Closes the 1 mm gap between two links of a robot arm that turn against each other.

- Datum: the joint's axis, and the housing's end face at z = 0. The next link's face is at z −1.
- Housing: a 116 mm bore, at least 132 mm across outside. A foam ring, 115.5 mm inside and 122.5 outside, lies in a pocket 1.7 mm deep. It is to be squeezed to 2 mm, and then pushes with about 50 N.
- Next link: its flat face starts at 126 mm diameter and is at least 133 mm across outside.
- At assembly, a drive 110 mm across is passed through this part.
- Motion: 180°/s, up to a full turn either way, dry.
- Coolant mist and chips, IP54. The joint warms from 20 to 60 °C.
- Make 1,200 a year.

The part slides dry on a metal face, so I choose acetal, turned from tube. At the rim it moves at 3.14 rad/s × 64 mm = 0.2 m/s under 50 N, which is a light duty.

The pocket and the gap give 2.7 mm; with the foam at 2 mm, the flange is 0.7 mm thick. It is 130.5 mm across, so it overlaps the next link's face by 2.25 mm all round and stays inside the outer skin.

So thin a flange can't centre itself. A collar 115.5 mm across reaches 4 mm into the housing: through the pocket, where it carries the foam, and 2.3 mm into the bore. Acetal grows about 0.09 mm more per metre and kelvin than aluminium: over 40 K that is 0.4 mm on this diameter. The 0.5 mm of play in the bore covers it.

The inside is 111.5 mm, so the 110 mm drive passes.

The model, in FreeCAD:

```python
"""Large seam ring."""

import FreeCAD as App
import Part
from FreeCAD import Vector

SEAM, SEAM_RING = 1, 0.7  # gap of a turning seam, and the ring in it
LEAD_IN = 0.5
RING_PLAY = 0.5

rim_d = 125
gear_d = 110
front = 116


def outline(*corners):
    """Half section of a round piece; a corner is (diameter, z) or (diameter, z, chamfer)."""
    spots, points = [Vector(c[0] / 2, 0, c[1]) for c in corners], []
    for k, corner in enumerate(corners):
        sides = (spots[k - 1], spots[(k + 1) % len(spots)])
        points += [spots[k] + (p - spots[k]).normalize() * corner[2] for p in sides] if len(corner) > 2 else [spots[k]]
    return Part.Face(Part.makePolygon(points + points[:1]))


collar, back = front - RING_PLAY, SEAM_RING - SEAM
profile = outline((gear_d + 1.5, -SEAM), (rim_d + 5.5, -SEAM), (rim_d + 5.5, back), (collar, back), (collar, 4, LEAD_IN), (gear_d + 1.5, 4))
ring = profile.revolve(Vector(0, 0, 0), Vector(0, 0, 1), 360)

result = ring
Part.show(result)
```
